Design the rear cover of a running robot's trunk. People must be able to hit a stop button on it, and a fan blows out through it.

Datum: midway between the hip axes; y aft, z up.

- Trunk surface, height: half width / behind / ahead. 265: 135/96/117; 322: 158/102/121; 415: 167/108/122; 470: 169/105/112; 520: 166/90/90; 558: 155/63/60; 580: 137/40/36; 592: 108/22/18. Superellipses, exponent 4 falling to 2.5.
- Side covers begin at x ±122.6; the chest cover ends at y 8.
- Below z 266 the battery must stay free.
- Frame edges at y 65, M4 threads at x ±110, z 300 and 486.
- Fan: 60 mm, centred at z 440, rear face at y 83.
- Stop button: 16 mm thread, seated at y 86, z 510; its 30 mm head reaches from y 99 to 113.
- Lifting eyes, 36 mm wide, stand at x ±96, y 0.
- Neck opening: 148 × 102 mm, corners 44 mm, centred at y −6.
- 100 a year.

At 100 a year a mould for a cover this size would hardly be used. The cover is open in front and stands well on its lower edge, so it is printed upright in PETG with a 3 mm wall, then painted.

Four 12 mm posts reach inward to the frame. The screws sit deep inside them, with 4 mm of plastic under each head, so the curved skin carries no clamping force.

The button needs a flat seat, and the skin slopes there. A round well, 45 mm wide, gives it a 3.2 mm floor with a 16.2 mm hole. The head stands out past the skin, where a hand can hit and twist it.

Behind the fan are seven slots of 64 × 4.5 mm, 8 mm apart, with about 2,000 mm² of opening. The top's front edge, at y 8.6, has a notch 34 mm wide and 2.9 mm deep at each lifting eye. The eyes' rings are 8 mm thick and end at y 4, ahead of that edge, so the cover slides on and off from behind with the eyes in place.

The model, in build123d:

```python
"""Back cover."""

import math
from bisect import bisect
from collections import namedtuple
from functools import cache
from itertools import accumulate
from build123d import *

X, Y, Z = Vector(1, 0, 0), Vector(0, 1, 0), Vector(0, 0, 1)
SIDES = {"left": 1, "right": -1}
CLEARANCE = {2: 2.4, 2.5: 2.9, 2.9: 3.4, 3: 3.4, 4: 4.5, 5: 5.5, 6: 6.6}
HEAD = {2: 3.8, 2.5: 4.5, 2.9: 5.5, 3: 5.5, 4: 7, 5: 8.5, 6: 10}
Bolts = namedtuple("Bolts", "points way d length grip sink kind", defaults=(0, "ISO4762"))


def both_sides(*points):
    return [(k * x, y, z) for x, y, z in points for k in SIDES.values()]


FRAME_X = 106  # inner faces of the side plates
PLATE = 8
EDGE_X = FRAME_X + PLATE / 2
FRAME_REAR = 65
BEAM_Z = 556
EYE_X = 96
FAN_Z = 440
SHELL, SEAM = 3, 0.6
TORSO_ROWS = [(100, 120, 92, 100, 5), (160, 124, 94, 108, 4.6), (265, 135, 96, 117, 4), (322, 158, 102, 121, 3.1), (415, 167, 108, 122, 3),
              (470, 169, 105, 112, 2.9), (520, 166, 90, 90, 2.8), (558, 155, 63, 60, 2.7), (580, 137, 40, 36, 2.6), (592, 108, 22, 18, 2.5)]
CHEST_BACK = 8
NECK_HOLE = (148, 102, 44)
NECK_HOLE_Y = -6
WAIST_Z, BACK_HALF = 266, 122
STOP_AT, STOP_PANEL = Plane((0, 86, 510), X, Y), 3.2
BACK_BOLTS = Bolts(both_sides((EDGE_X, FRAME_REAR, 300), (EDGE_X, FRAME_REAR, 486)), Y, 4, 12, 4, 40)


def front_view(y):
    """Sketch in (x, z); extrudes toward -y."""
    return Plane.XZ.offset(-y)


def top_view(z):
    return Plane.XY.offset(z)


def contour(corners, mode=Mode.ADD):
    """A polygon through (u, v, corner radius)."""
    points, bends = [Vector(u, v) for u, v, _ in corners], []
    for i, (_, _, radius) in enumerate(corners):
        come, go = (points[i] - points[i - 1]).normalized(), (points[(i + 1) % len(points)] - points[i]).normalized()
        back = radius * math.tan(math.radians(come.get_angle(go)) / 2)
        bends.append((points[i] - come * back, come, points[i] + go * back))
    edges = []
    for (start, come, end), onward in zip(bends, bends[1:] + bends[:1]):
        if (end - start).length > 1e-6:
            edges.append(Edge.make_tangent_arc(start, come, end))
        edges.append(Edge.make_line(end, onward[0]))
    add(Face(Wire(edges)), mode=mode)


def symmetric(half):
    return [*half, *[(-u, v, radius) for u, v, radius in reversed(half)]]


def rounds(points, way, d, start, end, mode=Mode.ADD):
    """A cylinder at each point, from start to end along way."""
    with Locations(*[Plane(Vector(p) + way * (start + end) / 2, z_dir=way) for p in points]):
        Cylinder(d / 2, abs(end - start), mode=mode)


def holes(points, way, d, start, end):
    rounds(points, way, d, start, end, Mode.SUBTRACT)


def clearance(*patterns):
    for b in patterns:
        holes(b.points, b.way, CLEARANCE[b.d], 0, b.grip)
        if b.sink:
            holes(b.points, b.way, HEAD[b.d] + 0.6, b.grip, b.grip + b.sink)


def prism(view, corners, depth, grow=0):
    with BuildPart() as tool:
        with BuildSketch(view):
            contour(corners)
            if grow:
                offset(amount=grow)
        extrude(amount=depth)
    return tool.part


def section(x, y0, y1, z0, z1, above, below, mid):
    """A superellipse across X, widest at mid; above and below say how full its halves are (2: an ellipse)."""
    y, half, edges = (y0 + y1) / 2, (y1 - y0) / 2, []
    for high, power in ((z1 - mid, above), (z0 - mid, below)):
        turns = [k * math.pi / 400 for k in range(401)]
        rise = [abs(math.sin(t)) ** (2 / power) if 0 < k < 400 else 0 for k, t in enumerate(turns)]
        fine = [Vector(x, y + half * math.copysign(abs(math.cos(t)) ** (2 / power), math.cos(t)), mid + high * r) for t, r in zip(turns, rise)]
        run = [0, *accumulate((b - a).length for a, b in zip(fine, fine[1:]))]
        spots = [(bisect(run, s := run[-1] * k / 12) - 1, s) for k in range(1, 12)]
        points = [fine[0], *(fine[i] + (fine[i + 1] - fine[i]) * ((s - run[i]) / (run[i + 1] - run[i])) for i, s in spots), fine[-1]]
        ways = [Z * math.copysign(run[-1] / 12, way * high) for way in (1, -1)]
        edges.append(Edge.make_spline(points, ways, parameters=list(range(13)), scale=False))
    return Wire(edges)


def lofted(rows, at, count=22):
    """A smooth solid through sections, taken at even steps on curves that never overshoot the rows."""
    steps = [math.hypot(b[0] - a[0], max(abs(v - u) for u, v in zip(a[1:5], b[1:5]))) for a, b in zip(rows, rows[1:])]
    rates = [[(v - u) / h for u, v in zip(a, b)] for a, b, h in zip(rows, rows[1:], steps)]
    slopes = [rates[0], *([2 * p * q / (p + q) if p * q > 0 else 0 for p, q in zip(a, b)] for a, b in zip(rates, rates[1:])), rates[-1]]
    wires = []
    for i in range(count):
        s, k = i * sum(steps) / (count - 1), 0
        while k < len(steps) - 1 and s > steps[k]:
            s, k = s - steps[k], k + 1
        t, h = s / steps[k], steps[k]
        row = [(1 + 2 * t) * (1 - t) ** 2 * a + t * (1 - t) ** 2 * h * p + t * t * (3 - 2 * t) * b + t * t * (t - 1) * h * q for a, b, p, q in zip(rows[k], rows[k + 1], slopes[k], slopes[k + 1])]
        wires.append(at * section(*row))
    return Solid.make_loft(wires)


def upright(rows, wall=0):
    """The body of upright rows, or the room inside a wall of that thickness."""
    laid = []
    for i, (z, half, back, front, full) in enumerate(rows):
        low, high = rows[max(i - 1, 0)], rows[min(i + 1, len(rows) - 1)]
        lean = math.atan2(low[3] - high[3], high[0] - low[0])
        inset = wall * math.cos(lean)
        laid.append((z - wall * math.sin(lean), inset - half, half - inset, inset - back, front - inset, full, full, (front - back) / 2))
    return lofted(laid, Plane((0, 0, 0), Z, -Y))


@cache
def torso_skin(wall=0):
    return upright(TORSO_ROWS, wall)


@cache
def torso_shell():
    return torso_skin() - torso_skin(SHELL)


def back_zone(grow=0):
    return prism(front_view(150), symmetric([(BACK_HALF, WAIST_Z, 0), (BACK_HALF, 610, 0)]), 150 - CHEST_BACK - SEAM + 2 * grow, grow)


def neck_zone(grow=0):
    with BuildPart() as zone:
        with BuildSketch(top_view(545)):
            with Locations((0, NECK_HOLE_Y)):
                RectangleRounded(NECK_HOLE[0] + 2 * grow, NECK_HOLE[1] + 2 * grow, NECK_HOLE[2] + grow)
        extrude(amount=90)
    return zone.part


def shell_posts(bolts, d, length):
    """Posts from the frame out to the middle of the shell's wall."""
    with BuildPart() as posts:
        rounds(bolts.points, bolts.way, d, 0, length)
        add(torso_skin(SHELL / 2), mode=Mode.INTERSECT)
    return posts.part


def eye_notches(toward):
    """Open toward the seam, so that a shell slides past the lifting eyes."""
    with BuildSketch(top_view(BEAM_Z)) as notches:
        with Locations((EYE_X, toward), (-EYE_X, toward)):
            RectangleRounded(39, 23 + 2 * abs(toward), 9)
    extrude(notches.sketch, 50, mode=Mode.SUBTRACT)


with BuildPart() as well:
    rounds([STOP_AT.origin], Y, 50, -STOP_PANEL, 30)
    add(torso_skin(SHELL / 2), mode=Mode.INTERSECT)
with BuildPart() as cover:
    add(torso_shell())
    add(back_zone(), mode=Mode.INTERSECT)
    add(neck_zone(), mode=Mode.SUBTRACT)
    eye_notches(-10)
    add([shell_posts(BACK_BOLTS, 12, 60), well.part])
    clearance(BACK_BOLTS)
    holes([STOP_AT.origin], Y, 45, 0, 30)
    holes([STOP_AT.origin], Y, 16.2, -8, 0)  # 16 mm panel button
    with BuildSketch(front_view(120)):  # air leaves behind the fan and enters at the waist
        with Locations((0, FAN_Z)):
            with GridLocations(0, 8, 1, 7):
                SlotOverall(64, 4.5)
    extrude(amount=30, mode=Mode.SUBTRACT)

result = cover.part
```
